At the front of a mobile robot, one bracket carries an ultrasonic sensor that looks ahead and a camera that looks up at a seated person.

Measure up from the deck, and sideways from the robot's middle.
- The deck is 5 mm thick. A slot 6.6 mm wide for M6 screws runs across it on each side, from 12 to 168 mm out.
- Sensor: M30 thread, 60 mm long, axis level and 34 mm up. Two nuts, 5 mm thick and 36 mm across flats, clamp it. Its head is 47.5 mm across.
- Camera: six M4 screws, in three columns 35 mm apart and two rows 20 mm apart, on a face tilted 32° from level.
- M6 heads are 10.5 mm across and must be reached from the front.
- Loads are knocks and cable tugs, indoors.
- Five a year.

One printed piece replaces two brackets, and five a year suit no tool. PETG is tough enough for knocks.

An upright wall, 104 mm wide and 8 mm thick, takes the sensor in a 30.5 mm hole. The foot is 7 mm thick and 20 mm deep, and its two M6 holes are 58 mm apart. They lie right under the wall, which keeps the foot short. So the wall has an opening 12 mm wide over each screw. These openings start 23 mm from the middle and clear the sensor's nuts by 2 mm.

The piece is printed standing on its foot. The openings therefore end in a gable, which prints without support. The roof can't avoid it: at 32° its underside needs support.

The roof is 5 mm thick and 52 mm long and rises towards the back, so the camera looks forward and up. It has six 4.5 mm holes. Two cheeks, 5 mm thick, tie wall, foot and roof together.

CAD program (CadQuery, mm):

```python
"""Sensor hood. The front sensor's mount, with a sloping shelf for a camera.
Here y is up from the deck, x runs sideways from the robot's middle, and z points forward from the wall's front face."""

import math
import cadquery as cq

SENSOR_H = 34
SENSOR_THREAD = 30
MOUNT_T, MOUNT_FOOT_D, MOUNT_FOOT_T, MOUNT_SCREWS, MOUNT_INSET = 8, 20, 7, 58, 5
HOOD_W, HOOD_H, HOOD_ROOF, HOOD_SLOPE, HOOD_T = 104, 66, 52, 32, 5
HOOD_SCREWS = (35, 20)
CLEAR = {4: 4.5, 6: 6.6}

slope = math.radians(HOOD_SLOPE)
roof_plane = cq.Plane(origin=(0, HOOD_H, 0), xDir=(1, 0, 0), normal=(0, math.cos(slope), math.sin(slope)))

hood = cq.Workplane("XY").center(0, HOOD_H / 2).rect(HOOD_W, HOOD_H).extrude(-MOUNT_T)

roof = (
    cq.Sketch()
    .rect(HOOD_W, HOOD_ROOF)
    .vertices()
    .fillet(4)
    .reset()
    .rarray(*HOOD_SCREWS, 3, 2)
    .circle(CLEAR[4] / 2, mode="s")
)
hood = hood.union(cq.Workplane(roof_plane).center(0, HOOD_ROOF / 2).placeSketch(roof).extrude(-HOOD_T))

# cheeks
back = MOUNT_INSET - MOUNT_FOOT_D
for x in (-HOOD_W / 2, HOOD_W / 2 - HOOD_T):
    hood = hood.union(
        cq.Workplane("YZ", origin=(x, 0, 0))
        .polyline([(0, 0), (0, back), (HOOD_H + 5, back), (HOOD_H - 4, 0)])
        .close()
        .extrude(HOOD_T)
    )

# room for the screws
for x in (-MOUNT_SCREWS / 2, MOUNT_SCREWS / 2):
    hood = hood.cut(
        cq.Workplane("XY")
        .polyline([(x - 6, 0), (x + 6, 0), (x + 6, SENSOR_H), (x, SENSOR_H + 9), (x - 6, SENSOR_H)])
        .close()
        .extrude(-MOUNT_T)
        .edges("|Z and >Y")
        .chamfer(2.5)
    )

foot = (
    cq.Workplane("XY")
    .box(HOOD_W, MOUNT_FOOT_T, MOUNT_FOOT_D, centered=(True, False, True))
    .translate((0, 0, -MOUNT_INSET))
)
hood = hood.union(foot)

# mount holes
sensor_hole = cq.Workplane("XY").moveTo(0, SENSOR_H).circle((SENSOR_THREAD + 0.5) / 2).extrude(-MOUNT_T)
screw_holes = (
    cq.Workplane("XZ")
    .pushPoints([(k * MOUNT_SCREWS / 2, -MOUNT_INSET) for k in (-1, 1)])
    .circle(CLEAR[6] / 2)
    .extrude(-MOUNT_FOOT_T)
)
hood = hood.cut(sensor_hole).cut(screw_holes)

result = hood
```
